Right wall of a shallow jewellery box that tilts between two uprights. Heights are from the wall's middle, depths from its mid-depth. The box is 1,090 mm high and 68 mm deep, with inner faces 276 mm apart.

- Top and bottom: 12 mm thick, 288 mm long.
- Back with lining: 4 mm thick, 287 mm wide, 5 mm inside the rear edge.
- Shelves: 6 x 32 mm, 287 mm long, against the lining, at -391, -286, -181, -76 and +397.
- Lips: 30 x 6 mm, round-edged, 287 mm long, 10 mm forward; centres at -518 and 9 mm above the lower four shelves.
- Pivot at +30: plastic bush, barrel 10 x 9 mm, flange 15 mm, seated 2.6 mm below the inner face. It carries 45 N and a 142 N outward thrust.
- 6 mm pegs, 40 N each, from outside: 14 mm rearward at -93, -133 and -214.
- Catch screws, 2.9 mm: 26.9 mm forward at +12 and -12.

Nearly everything meets this wall on its inner face, so I machine it all from there in one clamping. It is 12 mm MDF, sawn to 1,090 x 68 mm, routed, drilled and painted.

Rebates, groove and housings are all 6 mm deep. That takes the 288 mm ends exactly, gives the 287 mm pieces 0.5 mm of room, and leaves half the wall standing. Slots are 0.3 mm wider than what they hold, for glue. The housings end round, as the cutter leaves them.

At the pivot an 18 mm counterbore, 2.6 mm deep, seats the bush's flange. Below it 9.4 mm of wall remains for the 9 mm barrel, pressed into a 9.9 mm hole. The flange spreads the spring thrust over the seat.

The three peg holes are 6.1 mm and go right through; they come out between the shelves. The catch gets two 2 mm pilots, 10 mm deep, which stop short of the outer face.

The model, in FreeCAD:

```python
"""Catch side, lying with its inner face up on z = 0: x runs up the wall from its middle, y rearward from mid-depth."""

from math import asin, cos, degrees, radians, sin
import FreeCAD as App
import Part
from FreeCAD import Vector

EDGE_R = 1  # eased edges of the boards
PLAY = 0.3  # room for glue in grooves and housings
LEG_T = 18  # foot and upright
UPRIGHT_W = 52
BAR_D = 25
STOP_Z = 490
PIVOT_Z = 1013
HEIGHT = 1090
DEPTH = 68
PIVOT_UP = 30
WALL = 12
HOUSING = 6  # depth of rebates and grooves
BACK_T, BACK_INSET = 3, 5
LINING_T = 1
HINGE_Z = (-425, 0, 425)
HINGE_SHUT, HINGE_RECESS = 2.6, 1  # over both leaves, and how far they are let into the door
LEAF_SCREW = 8  # from the board's edge
WALL_SCREW_Z = (-15, 0, 15)
SMALL_PILOT = 1.7
SCREW_PILOT = 2
WALL_PILOT_DEPTH = 10
CATCH_Z = 0
CATCH_SCREW = 7.5
CATCH_HOLES = (-12, 12)
STRIKE_T = 1.2
SHELF_T, SHELF_D, FIRST_SHELF, SHELF_PITCH, SHELVES = 6, 32, 145, 105, 4  # the lips stand clear behind the door's hooks
LIP_H = 30
ROLL_PITCH = 19
ROLLS = 7
AXLE_L = 30
SPACER_L = 5
WASHER_T = 2
BUSH_T = 1
BUSH_HOLE = 9.9
SEAT_D = 18
THRUST_T = 1.6
DISCS = 5
DISC_FITTED = 0.6
PEG_TILTS, PEG_Y = (5, 10, 15), 14  # degrees past the resting lean; the uprights cover the holes
PEG_D = 6
PEG_HOLE = 6.1
LEAN = degrees(asin((DEPTH + BAR_D) / 2 / (PIVOT_Z - STOP_Z)))  # the box's back rests on the stop bar
DOOR_GAP = HINGE_SHUT - HINGE_RECESS
SEAT_DEPTH = LEG_T + WASHER_T + WALL + BUSH_T + THRUST_T + DISCS * DISC_FITTED - AXLE_L - SPACER_L  # sets the springs' squeeze
PEG_LEANS = [radians(LEAN + tilt) for tilt in PEG_TILTS]
PEG_Z = [PIVOT_UP - ((UPRIGHT_W + PEG_D) / 2 + PEG_Y * cos(lean)) / sin(lean) for lean in PEG_LEANS]
INNER_H = HEIGHT - 2 * WALL
GROOVE_W = BACK_T + LINING_T + PLAY
GROOVE_Y = DEPTH / 2 - BACK_INSET - GROOVE_W / 2
LINING_Y = DEPTH / 2 - BACK_INSET - BACK_T - LINING_T
SHELF_Z = [FIRST_SHELF - (INNER_H + SHELF_T) / 2 + k * SHELF_PITCH for k in range(SHELVES)]
LIP_Z = [(LIP_H - INNER_H) / 2, *[z - SHELF_T + LIP_H / 2 for z in SHELF_Z]]
LIP_SLOT_Z = [LIP_Z[0] - SHELF_T, *LIP_Z]  # the lowest housing runs out into the corner rebate
DIVIDER_Z = INNER_H / 2 - ROLLS * ROLL_PITCH - SHELF_T / 2
HOUSING_END = LINING_Y - SHELF_D  # y of the centre of a housing's round end
LIP_Y = HOUSING_END - SHELF_T / 2
LEFT, RIGHT = -1, 1
HINGE_WALL_PILOTS = [(z + dz, DEPTH / 2 - LEAF_SCREW) for z in HINGE_Z for dz in WALL_SCREW_Z]
CATCH_PILOTS = [(CATCH_Z + dz, -DEPTH / 2 - DOOR_GAP + STRIKE_T + CATCH_SCREW) for dz in CATCH_HOLES]
WALL_PILOTS = {LEFT: {SMALL_PILOT: HINGE_WALL_PILOTS}, RIGHT: {SCREW_PILOT: CATCH_PILOTS}}
PEG_HOLES = {hand: [(z, hand * PEG_Y) for z in PEG_Z] for hand in (LEFT, RIGHT)}


def block(x, y, length, width, thickness):
    """A box centred on (x, y), its upper face on z = 0."""
    return Part.makeBox(length, width, thickness, Vector(x - length / 2, y - width / 2, -thickness))


def board(length, width, thickness):
    """A strip along x with eased edges, its upper face on z = 0."""
    strip = block(0, 0, length, width, thickness)
    return strip.makeFillet(EDGE_R, [e for e in strip.Edges if e.BoundBox.XLength > length / 2])


def pocket(*curves):
    """The housing-deep solid below a closed outline on z = 0."""
    outline = Part.Wire([curve.toShape() for curve in curves])
    return Part.Face(outline).extrude(Vector(0, 0, -HOUSING))


def bore(x, y, d, depth):
    """A drilling down from z = 0."""
    return Part.makeCylinder(d / 2, depth, Vector(x, y, 0), Vector(0, 0, -1))


hand = RIGHT

# corner rebates, the back's groove, and housings for shelves and lips
side = board(HEIGHT, DEPTH, WALL)
for x in ((HEIGHT - WALL) / 2, -(HEIGHT - WALL) / 2):
    side = side.cut(block(x, 0, WALL, DEPTH, HOUSING))
side = side.cut(block(0, hand * GROOVE_Y, HEIGHT, GROOVE_W, HOUSING))

housing_r = (SHELF_T + PLAY) / 2
for z in (*SHELF_Z, DIVIDER_Z):
    p1 = Vector(z - housing_r, hand * GROOVE_Y, 0)
    p2 = Vector(z - housing_r, hand * HOUSING_END, 0)
    tip = Vector(z, hand * (HOUSING_END - housing_r), 0)
    p3 = Vector(z + housing_r, hand * HOUSING_END, 0)
    p4 = Vector(z + housing_r, hand * GROOVE_Y, 0)
    side = side.cut(
        pocket(
            Part.LineSegment(p1, p2),
            Part.Arc(p2, tip, p3),
            Part.LineSegment(p3, p4),
            Part.LineSegment(p4, p1),
        )
    )

half = (LIP_H - SHELF_T) / 2
for z in LIP_SLOT_Z:
    y = hand * LIP_Y
    p1 = Vector(z - half, y - housing_r, 0)
    p2 = Vector(z + half, y - housing_r, 0)
    p3 = Vector(z + half, y + housing_r, 0)
    p4 = Vector(z - half, y + housing_r, 0)
    side = side.cut(
        pocket(
            Part.LineSegment(p1, p2),
            Part.Arc(p2, Vector(z + half + housing_r, y, 0), p3),
            Part.LineSegment(p3, p4),
            Part.Arc(p4, Vector(z - half - housing_r, y, 0), p1),
        )
    )

side = side.cut(bore(PIVOT_UP, 0, BUSH_HOLE, WALL))
side = side.cut(bore(PIVOT_UP, 0, SEAT_D, SEAT_DEPTH))
for x, y in PEG_HOLES[hand]:
    side = side.cut(bore(x, y, PEG_HOLE, WALL))
for d, places in WALL_PILOTS[hand].items():
    for x, y in places:
        side = side.cut(bore(x, y, d, WALL_PILOT_DEPTH))

result = side.removeSplitter()
Part.show(result)
```
